Four folding arms on a small drone each turn on one pin, 200,000 pins a year in all. It goes in from below, and it must also set the gap between the two jaws, because the arm turns between them with only 0.1 mm of end play.

Measured up from the seat for the pin's head: the lower jaw is 2.3 mm thick there, the gap is 14.2 mm, and the upper jaw's face is therefore at 16.5 mm. Flush with that face lies the flange, 4.8 mm across, of a brass insert with an M2 thread 4 mm long. Jaw and arm have bores of 3.06 mm. The head sits in a 6 mm counterbore with at least 2.2 mm of depth.

A rotor lifts with 3.5 N at up to 122 mm from the axis, which is 0.43 N·m, or about 30 N sideways at each jaw. The pin must come out again for repair.

The gap has to come from the pin itself, so it is a shoulder screw: a 3 mm shank 16.5 mm long whose end stands on the insert's flange. Tightening then clamps pin to insert and leaves the arm free.

An M2 end of 4 mm follows. For the shoulder to land, the thread must not run out against it, so the first 0.8 mm is undercut to 1.5 mm. That is the weakest section: 30 N over 1.77 mm² is 17 MPa in shear, and the shoulder, clamped on the flange, keeps most of the bending off it.

At 200,000 a year the pin is cold headed from C10C wire, and thread and undercut are rolled, with almost no waste. The head is 5.5 mm across and 1.5 mm high, so it stays inside its counterbore. A 1.5 mm hexagon socket, 0.9 mm deep, drives it in and out.

With nothing but friction to hold it, the pin could work loose as the rotor shakes it and the arm turns on it, and a lost pin frees an arm in flight. The M2 thread therefore comes with a dry patch of thread locker, which sets once the pin is screwed in. The key still turns it out for repair; a new pin then goes in, because the patch holds fully only once.

The part in FreeCAD (millimetres):

```python
"""Hinge pin, drawn upside down: z = 0 is the seat for its head, and the shank runs down from there, where in the drone it runs up."""

import math

import FreeCAD as App
import Part
from FreeCAD import Vector

JAW_GAP = 14.2
PIN_D = 3
PIN_THREAD = 4  # M2, with a dry patch of thread locker, which isn't drawn
PIN_HEAD = (5.5, 1.5)
PIN_SEAT = 2.3
PIN_SHANK = PIN_SEAT + JAW_GAP  # its shoulder stands on the insert's flange and sets the gap between the jaws
UNDERCUT_D = 1.5
UNDERCUT_WIDTH = 0.8


def spun(profile, at=(0, 0)):
    """A profile of (radius, z) revolved about an upright axis."""
    points = [Vector(at[0] + r, at[1], z) for r, z in profile]
    face = Part.Face(Part.makePolygon(points + points[:1]))
    return face.revolve(Vector(*at, 0), Vector(0, 0, 1), 360)


def drum(at, *levels):
    """A round solid through levels (z, diameter)."""
    return spun([(0, levels[0][0]), *((d / 2, z) for z, d in levels), (0, levels[-1][0])], at)


O = (0, 0)


def shoulder_profile(d, head, shank, thread, undercut=False, tip_d=2.0):
    """(z, diameter) of a shoulder screw with an M2 end: the head stands on z = 0."""
    neck = [(-shank, UNDERCUT_D), (-shank - UNDERCUT_WIDTH, UNDERCUT_D), (-shank - UNDERCUT_WIDTH, tip_d)] if undercut else [(-shank, tip_d)]
    return [(head[1], head[0] - 0.6), (head[1] - 0.3, head[0]), (0, head[0]), (0, d), (-shank + 0.05, d), (-shank, d - 0.1), *neck, (-shank - thread + 0.2, tip_d), (-shank - thread, tip_d - 0.3)]


KEY_SIZE, KEY_DEPTH = 1.5, 0.9  # hexagon socket: width across flats, depth
d = PIN_D
head = PIN_HEAD
shank = PIN_SHANK
thread = PIN_THREAD
undercut = True

screw = drum(O, *shoulder_profile(d, head, shank, thread, undercut))

key_r = KEY_SIZE / 2 / math.cos(math.radians(30))
corners = [Vector(key_r * math.cos(math.radians(60 * i)), key_r * math.sin(math.radians(60 * i)), head[1]) for i in range(6)]
key = Part.Face(Part.makePolygon(corners + corners[:1])).extrude(Vector(0, 0, -KEY_DEPTH))

result = screw.cut(key)
Part.show(result)
```
